Two Wi-Fi aerials stick out backward from the robot's electronics box, each held only by a stud at its root. On rough pavement they would whip. Please design one holder that steadies both, on the beam beneath them.

The datum is on the beam's top face, on its centre line, directly below the box's rear wall.

- **Beam:** 30 mm wide, flat up to 157 mm behind the wall, with M4 threads at 117 and 141 mm.
- **Wi-Fi aerials:** axes 21 mm up and 24 mm to each side. They are 192 mm long, 12 mm thick at the knuckle, and taper to 11 mm. They go in from behind, knuckle first, after the holder is in place, and weigh 22 g each.
- **Mobile aerials:** 20 mm thick, passing overhead with axes 40 mm up and 40 mm to each side.

It lives outdoors in rain and sun. Fifty a year.

At 50 a year a mould doesn't pay, and the load is only a few newtons, so I print it in PA12 from powder.

The block starts 104 mm behind the wall and is 52 mm long, which puts it past the middle of the aerials, where it steadies them well. Its two bores are 12.6 mm, so that the 12 mm knuckles pass through on the way in; the thinner rods then have about half a millimetre of play all round. Each bore is open along the top by an 8 mm slot, narrower than the rod, so the rod can't jump out.

The block is 66 mm wide, to leave 2.7 mm of wall outside the bores, and 27 mm high, which keeps it 3 mm below the mobile aerials. A pocket between the bores leaves a 4 mm floor for the two M4 screws and gives a driver access from above. Closed all round, the pocket would fill with rain up to 23 mm deep, which would stand over the screws. So a drain 5 mm square runs through the pocket's 4 mm end wall, on the side toward the box, with its flat sill level with the floor.

The part in CadQuery (millimetres):

```python
"""Aerial holder. x points forward and z up; the brief's datum lies at (-221, 0, 74), and the top of the deck, on which the electronics box stands, at z = 85."""

import cadquery as cq

CLEAR = {2: 2.4, 2.5: 2.9, 3: 3.4, 4: 4.5, 5: 5.5, 6: 6.6}  # ISO 273 medium
FRAME_Z = 79
PLATE_T = 6
TAIL_BEAM_Z, HOLDER_X, HOLDER_Z = 74, (-377, -325), 101
DECK_Z = FRAME_Z + PLATE_T
AERIALS = [(y * side, z, d) for y, z, d in ((40, 29, 20), (24, 10, 12)) for side in (-1, 1)]  # y, height over the deck, diameter

HOLDER_SCREWS = [(x, 0) for x in (-362, -338)]

x0, x1 = HOLDER_X
holder = (
    cq.Workplane("XZ")
    .polyline([(x0, TAIL_BEAM_Z), (x1, TAIL_BEAM_Z), (x1, HOLDER_Z), (x0 + 7, HOLDER_Z)])
    .close()
    .extrude(33, both=True)
    .edges("|Y and >Z")
    .fillet(2)
)

aerial_holes = (
    cq.Workplane("YZ")
    .pushPoints([(y, DECK_Z + z) for y, z, _ in AERIALS[2:]])
    .circle(12.6 / 2)
    .extrude(x0)
)
aerial_slots = (
    cq.Workplane("YZ")
    .pushPoints([(y, HOLDER_Z) for y, _, _ in AERIALS[2:]])
    .slot2D(20, 8, 90)
    .extrude(x0)
)
pocket = (
    cq.Workplane("XY", origin=(x0 + 9, 0, TAIL_BEAM_Z + 4))
    .box(x1 - x0 - 13, 26, 40, centered=(False, True, False))
    .edges("|Z")
    .fillet(3)
)
# the pocket's drain
drain = cq.Workplane("XY", origin=(x1 - 5, 0, TAIL_BEAM_Z + 4)).box(5, 5, 5, centered=(False, True, False))
screw_holes = (
    cq.Workplane("XY", origin=(0, 0, TAIL_BEAM_Z))
    .pushPoints(HOLDER_SCREWS)
    .circle(CLEAR[4] / 2)
    .extrude(4)
)

result = holder.cut(aerial_holes).cut(aerial_slots).cut(pocket).cut(drain).cut(screw_holes)
```
